On the drone's carbon arm tubes, 35 mm outside, something has to hold the spray hose and also act as an end stop. The hose, or a valve with an 8 mm waist, runs parallel to the tube with its axis 31 mm below the tube's axis. It is 8 mm outside and must come out by hand. The waist leaves 6.4 mm of length for you.

The stop is for a lock sleeve that slides along the tube by hand: bore 40.4 mm, nose 49 mm outside. It must not get past. The tube may not be drilled. Pesticide, sun and vibration are normal. Six per aircraft make 2,400 a year.

Since the tube may not be drilled, the piece grips it by friction: a 1.6 mm band with a 2 mm slit, drawn tight by one 2.9 mm tapping screw. PA6 without glass bends enough for the band to open and for the hose to snap in, and 2,400 a year pays for a mould.

The width is 6 mm, which fits the valve's waist. The profile is the same throughout, so the mould parts simply in the middle plane. The screw's holes are drilled across afterwards, 3.2 mm in the ear and 2.3 mm in the post, which saves slides.

A 7.4 mm post carries the hose eye. A 1.4 mm slot through it leaves two 3 mm walls, so it does not sink in cooling. The eye's mouth is 6.8 mm for an 8 mm hose.

The band is only 38.2 mm across and would slip into the sleeve. The post and ear below it meet the sleeve's nose and do the stopping.

CAD program (CadQuery, mm):

```python
"""Hose clip. The arm tube's axis is z, and y points up."""

import cadquery as cq

TAPPING_CLEAR, TAPPING_PILOT = 3.2, 2.3  # for 2.9 mm screws in plastics
TUBE_D = 35
CLIP_W = 6
CLIP_WALL = 1.6
CLIP_MOUTH = 6.8
HOSE_D = 8
HOSE_DROP = 31
CLIP_POST, CLIP_CORE, CLIP_SLIT, CLIP_EAR, CLIP_SCREW_DROP = 7.4, (1.4, 6.4), 2, 3, 22

CLIP_SCREW, CLIP_POST_FACE = ((x, -CLIP_SCREW_DROP, 0) for x in (-CLIP_POST / 2 - CLIP_SLIT - CLIP_EAR, -CLIP_POST / 2))
CLIP_HOLES = [(CLIP_SCREW, TAPPING_CLEAR, CLIP_EAR), (CLIP_POST_FACE, TAPPING_PILOT, CLIP_POST)]


def disc(d, y=0):
    """A round slice as wide as the clip."""
    return cq.Workplane("XY", origin=(0, y, 0)).circle(d / 2).extrude(CLIP_W / 2, both=True)


def block(x, y, width, height):
    """A block as wide as the clip, centred on x, with its top at y."""
    return cq.Workplane("XY", origin=(x, y - height / 2, 0)).box(width, height, CLIP_W)


def clip_moulding():
    """A slit band that one screw draws tight on the arm tube, with an open eye that the hose snaps into."""
    core = block(0, -CLIP_SCREW_DROP - 0.3 + CLIP_CORE[1] / 2, *CLIP_CORE).edges("|Z").fillet(0.6)
    ear_x = -CLIP_POST / 2 - CLIP_SLIT - CLIP_EAR / 2
    slit_x = -CLIP_POST / 2 - CLIP_SLIT / 2
    return (
        disc(TUBE_D + 2 * CLIP_WALL)
        .union(block(0, 0, CLIP_POST, HOSE_DROP))
        .cut(core)
        .union(block(ear_x, 0, CLIP_EAR, CLIP_SCREW_DROP + 3.5))
        .cut(block(slit_x, 0, CLIP_SLIT, CLIP_SCREW_DROP))
        .union(disc(HOSE_D + 2 * CLIP_WALL, -HOSE_DROP))
        .cut(disc(HOSE_D, -HOSE_DROP))
        .cut(block(0, -HOSE_DROP, CLIP_MOUTH, HOSE_D))
        .cut(disc(TUBE_D))
    )


result = clip_moulding()
for place, d, deep in CLIP_HOLES:
    result = result.cut(cq.Workplane("YZ", origin=place).circle(d / 2).extrude(deep))
```
